Inside a small driverless factory carrier, two lengthwise members hold the battery tray and the electrical plate. This is one of them; 600 are needed a year. Positions are from its middle.

- It fits between two upright posts whose facing sides are 618 mm apart, and rests on struts 25 mm wide at 172 mm each way.
- The undersides of tray and plate lie 26 mm above the struts' tops.
- M5 screws come down from above: the tray's at -246 and -30 mm, the plate's at 15 and 275 mm. Nobody can reach underneath to hold a nut.
- The tray puts 55 N on each of its screws and the plate 15 N. Allow three times that for jolts.
- A 25 mm square cross tube meets its side 115 mm each way from the middle; one pushes up with as much as 135 N.
- Dry indoor use; it joins a welded steel frame.

The member needs a flat top for the shelves, flat sides for the cross tubes, and threads that hold without access from below. A 25 x 25 x 2 mm S235 square tube gives all three, and welds to the rest of the frame. It is sawn to 618 mm.

Its 25 mm height leaves 1 mm under the shelves, which is the head of a flat blind rivet nut. The four 7 mm holes for these M5 nuts go through the upper wall only. The hollow below leaves 21 mm for the nut's body and the screw's tip.

Strength is no issue. Jolts of 165 and 45 N near the middle of the 319 mm between struts give at most 210 x 319 / 4 = 16.7 N m. At a drilled section, with about 990 mm³ left, that is 17 MPa.

The model, in build123d:

```python
"""Mid rail."""

from build123d import *

TUBE, TUBE_T, TUBE_R = 25, 2, 3
FRAME_L = 678
POST_INSET = 5
END_TUBE_X = (FRAME_L - TUBE) / 2
POST_X = END_TUBE_X - POST_INSET
RIVET_NUT_HOLE = 7
DOOR_X = -138
TRAY_SCREWS = 216
PLATE_X = 145
PLATE_SCREWS = 260
X, Y, Z = Vector(1, 0, 0), Vector(0, 1, 0), Vector(0, 0, 1)
LOW = (Align.CENTER, Align.CENTER, Align.MIN)
SIDES = (-1, 1)


def drill(points, along, d, depth):
    """Holes that start at the points and run along a direction."""
    with Locations(*[at(p, along) for p in points]):
        Cylinder(d / 2, depth, align=LOW, mode=Mode.SUBTRACT)


def at(point, z_dir=Z, x_dir=None):
    """The place of a piece whose origin lies at the point and whose z points that way."""
    return Location(Plane(point, x_dir or (Y if abs(Vector(z_dir).X) > 0.9 else X), z_dir))


def grid(dx, dy, z=0, x=0, y=0):
    """The corners of a rectangle, or the ends of a line if one side is 0."""
    return [(x + i * dx / 2, y + j * dy / 2, z) for i in (SIDES if dx else (0,)) for j in (SIDES if dy else (0,))]


def tube(length):
    """Square tube along x, its middle at the origin."""
    with BuildSketch(Plane.YZ) as section:
        RectangleRounded(TUBE, TUBE, TUBE_R)
        RectangleRounded(TUBE - 2 * TUBE_T, TUBE - 2 * TUBE_T, TUBE_R - TUBE_T, mode=Mode.SUBTRACT)
    extrude(section.sketch, amount=length / 2, both=True)


MID_RAIL_L = 2 * POST_X - TUBE
SHELF_SCREWS = [x for x, _, _ in grid(TRAY_SCREWS, 0, x=DOOR_X) + grid(PLATE_SCREWS, 0, x=PLATE_X)]

with BuildPart() as rail:
    tube(MID_RAIL_L)
    drill([(x, 0, TUBE / 2) for x in SHELF_SCREWS], -Z, RIVET_NUT_HOLE, TUBE_T)

result = rail.part
```
